Cables to a robot's wrist make loops round the forearm's gear unit, and roll there as the wrist turns 160° each way. Beside them are screw heads and an open gap between two castings. Keep the cables off both.

Distances run forward from the gear unit's flange face, centred on its axis.

- Eight M4 heads, 4 mm high, on a 65 mm circle. Two free M3 threads lie on the same circle, at left and right.
- The gear unit's body in front of the flange is 56 mm in diameter.
- The surrounding bore is 78 mm. It ends at 21 mm, and the turning casting begins at 22 mm with the same bore.
- A turning liner begins at 26 mm.
- Cables up to 3.5 mm thick enter from the top, within 38 mm of width, between 6.5 and 15.5 mm. They roll at 31 mm radius.
- Greased. 2,000 a year.

I make a shallow cup, open to the front, that gives the cables a smooth floor and outer wall. PA6 slides well under grease and moulds in thin walls; 1.6 mm is enough for a part that only guides.

The floor starts at 4.3 mm, which is 0.3 mm over the screw heads. A central hole clears the gear unit's body by 0.25 mm. The wall's outer radius grows to 38.2 mm at its rim, 0.8 mm inside the bore. It runs on to 25 mm, so it bridges the gap between the castings and stops 1 mm short of the turning liner.

At the top a window 40 mm wide, open to 16.3 mm, lets the cables in. The floor carries on beneath it, so they never touch a screw head.

Two bosses reach down to the flange at the free threads. Countersunk M3 screws hold the cup there, with their heads below the surface on which the cables roll.

The part in build123d (millimetres):

```python
"""Roll guard."""

import math
from functools import cache
from typing import NamedTuple
from build123d import *

DRAFT = 1
CLEAR = {2.5: 2.9, 3: 3.4, 4: 4.5, 5: 5.5, 6: 6.6, 8: 9}
SUNK_HEAD = (6.72, 1.86)      # ISO 10642 M3


class Reducer(NamedTuple):
    """Strain-wave unit with crossed-roller bearing, lip seal and an O-ring in each face; z = 0 is its output face, the input is at -z."""
    name: str
    flange: float
    flange_t: float
    nose: float
    length: float
    recess: float
    pcd: float
    holes: int
    screw: float
    out: float
    out_t: float
    out_pcd: float
    out_holes: int
    out_screw: float
    wave: float
    shaft: float
    seat: float
    tip: float
    grams: tuple


SIZE_14 = Reducer("strain wave reducer size 14, 50:1, with crossed-roller bearing and seals", 73, 10, 56, 36, 56, 65, 8, 4, 38, 13, 23, 6, 4, 35, 8, 21, 3, (360, 115, 45))
OUT_4 = 144      # x of reducer 4's output face
GUARD_R, GUARD_WALL, GUARD_END, GUARD_WINDOW = 38.2, 1.6, 143, (40, 12)      # plastic cup over reducer 4's screws


def top(z, x=0, y=0):
    return Plane((x, y, z), (1, 0, 0), (0, 0, 1)).location


def far(y, x=0, z=0):
    """A face at y that looks to -y; its own x and y are the part's x and z."""
    return Plane((x, y, z), (1, 0, 0), (0, -1, 0)).location


def polar(radius, angle):
    return radius * math.cos(math.radians(angle)), radius * math.sin(math.radians(angle))


def circle(face, pcd, count, start=None):
    """Places on a bolt circle; the first lies half a step off the face's x unless start is given."""
    start = 180 / count if start is None else start
    return [face * Pos(*polar(pcd / 2, start + 360 * k / count)) for k in range(count)]


FLIP = Rot(180, 0, 0)


def revolved(profile):
    """A solid of revolution about z from (r, z) points."""
    return Solid.revolve(Face(Wire.make_polygon([(r, 0, z) for r, z in profile])), 360, Axis.Z)


def rod(d, z0, z1):
    return revolved([(0, z0), (d / 2, z0), (d / 2, z1), (0, z1)])


def post(d, height):
    """A cast or moulded boss of diameter d at z = 0 that narrows with the draft up to height."""
    return revolved([(0, 0), (d / 2, 0), (d / 2 - lean(height), height), (0, height)])


def lean(depth):
    return abs(depth) * math.tan(math.radians(DRAFT))


def outline(points, radius=0):
    shape = Face(Wire.make_polygon([(u, v, 0) for u, v in points]))
    shape = shape if shape.normal_at().Z > 0 else Face(Wire.make_polygon([(u, v, 0) for u, v in reversed(points)]))
    return shape.fillet_2d(radius, shape.vertices()) if radius else shape


def prism(shape, y0, y1):
    """An x-z outline drawn out along y."""
    return Solid.extrude(far(y0) * shape, (0, y1 - y0, 0))


class Moulding(NamedTuple):
    """The cavity forms the outside and the holes, the core forms the room."""
    outside: Solid
    room: Solid
    holes: list


def moulded(moulding):
    with BuildPart() as part:
        add(moulding.outside)
        add([moulding.room, *moulding.holes], mode=Mode.SUBTRACT)
    return part.part


def countersink(grip):
    """Room for an M3 countersunk screw; z = 0 is the face, and the head lies 0.1 under it."""
    r, hole = SUNK_HEAD[0] / 2, CLEAR[3] / 2
    return revolved([(0, -grip), (hole, -grip), (hole, hole - r - 0.1), (r + 0.1, 0), (r + 0.1, 0.5), (0, 0.5)])


GUARD_SEAT = OUT_4 - SIZE_14.length + SIZE_14.flange_t      # the face of reducer 4's flange
GUARD_FLOOR = SIZE_14.screw + 0.3


def guard_screws(face):
    """The reducer's two jacking holes."""
    return circle(face, SIZE_14.pcd, 2, 0)


@cache
def roll_guard_moulding():
    """Covers reducer 4's screw heads and the gap at the collar; z = 0 lies on the reducer's flange, the cables come in at +y."""
    w, h, (wide, high) = GUARD_WALL, GUARD_END - GUARD_SEAT, GUARD_WINDOW
    floor, r = GUARD_FLOOR + w, GUARD_R - lean(h) / 2
    outside = revolved([(0, GUARD_FLOOR), (r, GUARD_FLOOR), (GUARD_R, h), (0, h)]).fuse(*[p * FLIP * post(7.4, floor) for p in guard_screws(top(floor))])
    room = revolved([(0, GUARD_FLOOR), (SIZE_14.nose / 2 + 0.25, GUARD_FLOOR), (SIZE_14.nose / 2 + 0.25, floor), (r - w, floor), (GUARD_R - w, h), (0, h)])
    window = prism(outline([(-wide / 2 - 0.5, 0), (wide / 2 + 0.5, 0), (wide / 2, GUARD_FLOOR + high), (-wide / 2, GUARD_FLOOR + high)]), 0, 2 * r)
    return Moulding(outside, room.fuse(*[p * countersink(floor) for p in guard_screws(top(floor))]), [window - room - rod(2 * (r - w), 0, floor)])


@cache
def make_roll_guard():
    return moulded(roll_guard_moulding())


result = make_roll_guard()
```
